The job is the first wheel in a small servo gearbox. Heights are from its underside, z = 0.

A 10-tooth brass pinion drives it, module 0.2, 20°, profile shift +0.4, at 5.1 mm between centres, for a reduction of 4:1. The wheel carries a steel pinion of 11 teeth, module 0.2, shift +0.35, which runs on the pin. From z 0 to 0.5 that pinion's teeth are ground down to 2.4 mm across, and there it is pressed into the wheel and takes the torque from it.

Another wheel overlaps this one from z 0.7 up. A wall stands 4.4 mm from the axis on one side, and a shaft 4.35 mm away on the other. Speed is 6,700 rpm, and torque is 18 mN m at stall, in grease. Run-out should be small, as this is a fast stage. 10,000 a year.

This is a flat wheel with a light load, so I fine-blank it from brass strip, C260. Teeth and pilot hole come in one stroke and so run true to each other; the hole is then broached.

The ratio gives 40 teeth. A shift of +0.1 suits the 5.1 mm centres, and the tips measure 8.44 mm. That leaves 0.18 mm to the wall and 0.13 mm to the shaft. The strip is 0.5 mm thick, as long as the pinion's stub, with 0.2 mm left below the next wheel.

At stall a tooth takes 18 mN m / 4 mm = 4.5 N. Even at its tip that gives 6 x 4.5 x 0.39 / (0.5 x 0.39²) = 138 MPa.

The hole has the pinion's own tooth form, 0.02 mm tight over the stub's 2.4 mm. The teeth carry the torque, and the press fit only has to hold the wheel in place.

The model, in CadQuery:

```python
"""Low wheel."""

from math import acos, cos, pi, radians, sin, tan
import cadquery as cq


class Gear:
    def __init__(self, teeth, module, shift, tip, thinned, angle=20):
        self.teeth = teeth
        self.module = module
        self.shift = shift
        self.tip = tip
        self.thinned = thinned
        self.angle = angle


LOW_WHEEL = Gear(40, 0.2, 0.1, 8.44, 0.02)
LOW_PINION = Gear(11, 0.2, 0.35, 2.72, 0.02)
ROOT_ROUND = 0.3  # height of the rounded root, in modules
PRESS = 0.02


class Stub:
    def __init__(self, outside, pilot, length):
        self.outside = outside
        self.pilot = pilot
        self.length = length


LOW_STUB = Stub(2.4, 2, 0.5)
LOW_T = 0.5


def polar(r, angle):
    return r * cos(angle), r * sin(angle)


def root_d(gear):
    return gear.module * (gear.teeth - 2.5 + 2 * gear.shift)


def flank(gear, foot, outer):
    """Radius and half angle of a tooth at five points of its involute, from the foot's radius to the outer diameter."""
    pressure = radians(gear.angle)
    base = gear.module * gear.teeth / 2 * cos(pressure)
    half = (pi / 2 + 2 * gear.shift * tan(pressure) - gear.thinned / gear.module) / gear.teeth + tan(pressure) - pressure
    start = max(foot, base)
    radii = [start + (outer / 2 - start) * (k / 4) ** 1.5 for k in range(5)]
    return [(r, half - tan(acos(base / r)) + acos(base / r)) for r in radii]


def toothed(gear, inner=None, outer=None, root=ROOT_ROUND):
    """The outline of a spur gear with rounded roots, and one tooth on +x."""
    inner, outer, pitch = inner or root_d(gear), outer or gear.tip, 2 * pi / gear.teeth
    foot = inner / 2 + root * gear.module
    side = flank(gear, foot, outer)
    (start, wide), (tip, narrow) = side[0], side[-1]
    outline = cq.Workplane("XY").moveTo(*polar(foot, -wide))
    for middle in (k * pitch for k in range(gear.teeth)):
        rising = [polar(r, middle - a) for r, a in side]
        falling = [polar(r, middle + a) for r, a in reversed(side)]
        if start > foot + 1e-6:
            outline = outline.lineTo(*rising[0])
        outline = (
            outline.spline(rising[1:], includeCurrent=True)
            .threePointArc(polar(tip, middle), falling[0])
            .spline(falling[1:], includeCurrent=True)
        )
        if start > foot + 1e-6:
            outline = outline.lineTo(*polar(foot, middle + wide))
        outline = outline.threePointArc(polar(inner / 2, middle + pitch / 2), polar(foot, middle + pitch - wide))
    return outline.close()


def stub_hole(pinion, stub):
    return toothed(pinion, stub.pilot, stub.outside - PRESS, root=0)


gear = LOW_WHEEL
thickness = LOW_T
pinion = LOW_PINION
stub = LOW_STUB

teeth, hole = toothed(gear), stub_hole(pinion, stub)
result = teeth.extrude(thickness).cut(hole.extrude(thickness))
```
